The moving stem of a vacuum interrupter slides 9 mm at each operation, 10,000 times, and must stay on its axis. It also mustn't turn when the pole is handled, because a thin bellows round it would be twisted. We need the guide for it, to run without grease. 4,500 a year.

Datum: the outer face of the interrupter's end cap, on the axis; inward is positive. The cap is 1.5 mm thick with a 32 mm hole. Behind it begins the bellows, with a bore of 35 mm, which nothing may touch. The copper stem is 27.95 mm in diameter, with a flat 12.5 mm from its axis; the flat covers -23 to +19 over the whole stroke.

Two M3 studs stand out from the cap, 25 mm each side of the axis, one of them on the flat's side. Each has a foot 4.5 mm across and 0.8 mm high. Outside the cap, the surrounding recess is round and 69 mm wide, but a flat wall cuts it off on one side, 20 mm from the axis and parallel to the line through the studs.

The guide needs length along the stem, a key for its flat and a way to be held on the cap. One moulding in glass-filled polyamide does all three, and it slides on copper without grease.

A barrel goes 16 mm through the cap into the bellows. It is 31.8 mm outside, so the cap's hole centres it, and it stays 1.6 mm clear of the bellows. With the 3 mm flange, the stem is guided over 19 mm.

The bore tapers for the mould, from 28.6 mm at the flange to 28.2 at the inner end, where the stem has 0.25 mm of play. A flat in the bore follows the stem's own, 0.15 to 0.35 mm away, and stops it from turning.

Two ears on the flange go over the studs and take M3 nuts. Their holes widen towards the cap, to clear the studs' feet. A groove round the barrel's root lets the flange lie flat on the cap. The ears reach 31 mm from the axis, inside the recess. Across them the flange reaches 19 mm, 1 mm short of the recess's flat wall.

The part in FreeCAD (millimetres):

```python
"""Guide bush. Two studs on the end cap hold its ears."""

from math import acos, atan2, cos, degrees, dist, radians, sin, tan
import FreeCAD as App
import Part
from FreeCAD import Vector


def polar(centre, radius, angle):
    return centre[0] + radius * cos(radians(angle)), centre[1] + radius * sin(radians(angle))


def heading(a, b):
    return degrees(atan2(b[1] - a[1], b[0] - a[0])) % 360


STEM_D = 28
NECK_D = 32
GUIDE_FLANGE_T = 3
GUIDE_STUDS = [(-25, 0), (25, 0)]


def arc(centre, radius, start, end):
    return [polar(centre, radius, a) for a in (start, (start + end) / 2, end)]


def hull(z, *circles):
    """The outline at height z round circles (centre, radius), listed anticlockwise."""
    normals = [heading(a, b) - degrees(acos((ra - rb) / dist(a, b))) for (a, ra), (b, rb) in zip(circles, circles[1:] + circles[:1])]
    runs = [
        [Vector(x, y, z) for x, y in arc(c, r, start, start + (end - start) % 360)]
        for (c, r), start, end in zip(circles, normals[-1:] + normals[:-1], normals)
    ]
    edges = []
    for run, following in zip(runs, runs[1:] + runs[:1]):
        edges.append(Part.Arc(*run).toShape())
        edges.append(Part.LineSegment(run[-1], following[0]).toShape())
    return Part.Wire(edges)


STEM_FLAT = 12.5

r, t = NECK_D / 2 - 0.1, GUIDE_FLANGE_T

# Flange, narrowing toward the neck
sections = []
for z, inset in ((-t, 0), (0, t * tan(radians(1)))):
    sections.append(hull(
        z,
        (GUIDE_STUDS[0], 6 - inset),
        ((0, -0.5), 18.5 - inset),
        (GUIDE_STUDS[1], 6 - inset),
        ((0, 0.5), 18.5 - inset),
    ))
flange = Part.makeLoft(sections, True, True)

# Neck, with a relief groove round its foot
neck = Part.makeCone(r, r - 0.3, 16)
part = flange.fuse(neck).removeSplitter()
part = part.cut(Part.makeTorus(r + 0.8, 0.8))

# Drafted D-shaped bore for the stem
depth = t + 16
inset = depth * tan(radians(0.6))
bore_r = STEM_D / 2 + 0.3
flat = STEM_FLAT + 0.35
bore = Part.makeCone(bore_r, bore_r - inset, depth, Vector(0, 0, -t))
side = Part.Face(Part.makePolygon([
    Vector(-STEM_D, STEM_D, -t),
    Vector(flat, STEM_D, -t),
    Vector(flat - inset, STEM_D, 16),
    Vector(-STEM_D, STEM_D, 16),
    Vector(-STEM_D, STEM_D, -t),
]))
bore = bore.common(side.extrude(Vector(0, -2 * STEM_D, 0)))
part = part.cut(bore)

# Stepped stud holes
stud_profile = [(1.7, -t), (1.75, -1.6), (2.6, -0.9), (2.7, 0)]
for x, y in GUIDE_STUDS:
    for (r0, z0), (r1, z1) in zip(stud_profile, stud_profile[1:]):
        part = part.cut(Part.makeCone(r0, r1, z1 - z0, Vector(x, y, z0)))

result = part
Part.show(result)
```
